- Drives a trimmer's cutter from the motor, and holds it when the head is off.
- Datum: the end of the motor shaft; up is toward the cutter.
- Shaft: 1.5 mm, with a flat 0.5 from the axis over its last 3.5 mm. About 0.45 mNm at 8,000 rpm.
- Below -2.7 the part turns in a 4.2 mm hole.
- Rotor: foot at +5.0, to float 0.7 each way, with a stop below. Its socket is 3.14 round with flats 2.04 apart, 7.2 deep.
- Rotor's hooks: 5.4 apart, barbs 4.3 apart. They must catch when their catching faces have come up to +0.2.
- Spring: 3.8 outside, 0.25 wire, 4.0 long when fitted under the rotor, 0.17 N; it must stay on this part.
- The user puts the cutter back by hand. 300,000 a year.

The rotor slides on this part whenever the head goes on or off, and it must press on a shaft without cracking. Acetal does both, and moulding makes the shape in one piece.

From below:

- A 3.6 mm hub with a flatted bore of 1.45 mm, 0.05 tight on the shaft. The flat carries the torque, and a wall of more than 1 mm stands round the bore.
- A disc of 5 x 0.8 mm, from +0.2 to +1.0. The spring stands on it, and the barbs catch 0.35 mm a side under it.
- A spigot of 3.5 mm, which stretches the spring's 3.3 mm end coil and so keeps it.
- A round root up to +4.3, where the rotor stops after 0.7 mm.
- A key, 3 mm round with flats 1.9 apart, up to +11.2. It stays 5.5 mm deep in the socket even with the cutter at its highest. Its pointed end finds the socket.

The part in CadQuery (millimetres):

```python
"""Coupling. Its disc seats the spring, whose end coil is stretched over the spigot.

Z = 0 is the top of the disc, 1 mm above the end of the motor shaft; up is toward the cutter.
"""

import cadquery as cq

DRAFT = 0.6
SLEEVE_L = 92
SLEEVE_Z = 3
HEAD_Z = SLEEVE_Z + SLEEVE_L
HEAD_H = 19
GUARD_OUT = 9
CROWN_T = 0.4
BLADE_H = 3.2
ROTOR_H = 11.2
ROTOR_Z = HEAD_Z + HEAD_H + GUARD_OUT - CROWN_T - BLADE_H - ROTOR_H
SPRING_WIRE = 0.25
SPRING_D = 3.8
SPRING_L = 4
SPRING_Z = ROTOR_Z - SPRING_L
HUB_D, DISC_D, DISC_T, SPIGOT_L, SPIGOT_GRIP = 3.6, 5, 0.8, 0.6, 0.2
KEY_D = 3
KEY_T = 1.9
KEY_L = 10.2
KEY_POINT = 1
FLOAT = 0.7
MOTOR_Z = 93.2
SHAFT_D, SHAFT_FLAT, SHAFT_L, FLAT_L = 1.5, 0.25, 10, 3.5
COUPLING_Z = MOTOR_Z + SHAFT_L - FLAT_L


def turned(*corners):
    """A closed outline through (radius, z), revolved about Z."""
    return cq.Workplane("XZ").polyline(corners).close().revolve(360, (0, 0, 0), (0, 1, 0))


def key():
    flats = cq.Workplane("XY").rect(2 * KEY_D, KEY_T).extrude(KEY_L, taper=DRAFT)
    return cq.Workplane("XY").circle(KEY_D / 2).extrude(KEY_L, taper=DRAFT).intersect(flats)


def shaft(z, tight=0):
    flat = (
        cq.Workplane("XY", origin=(SHAFT_D - SHAFT_FLAT, 0, z))
        .rect(SHAFT_D, SHAFT_D)
        .extrude(FLAT_L)
    )
    return cq.Workplane("XY", origin=(0, 0, z)).circle((SHAFT_D - tight) / 2).extrude(FLAT_L).cut(flat)


spigot, foot, root = (SPRING_D + SPIGOT_GRIP) / 2 - SPRING_WIRE, COUPLING_Z - SPRING_Z, SPRING_L - FLOAT

hub = turned(
    (0, foot), (HUB_D / 2 - 0.05, foot), (HUB_D / 2, -DISC_T), (DISC_D / 2, -DISC_T), (DISC_D / 2, 0), (spigot, 0),
    (spigot, SPIGOT_L), (KEY_D / 2, 2 * SPIGOT_L), (KEY_D / 2, root), (0, root),
)
# the corner between hub and disc
hub = hub.edges(cq.selectors.RadiusNthSelector(2)).fillet(0.2)

coupling = (
    key()
    .cut(turned((0.7, KEY_L), (KEY_D / 2, KEY_L - KEY_POINT), (KEY_D / 2, KEY_L)))
    .union(hub)
    .cut(shaft(foot, tight=0.05))
)

result = coupling
```
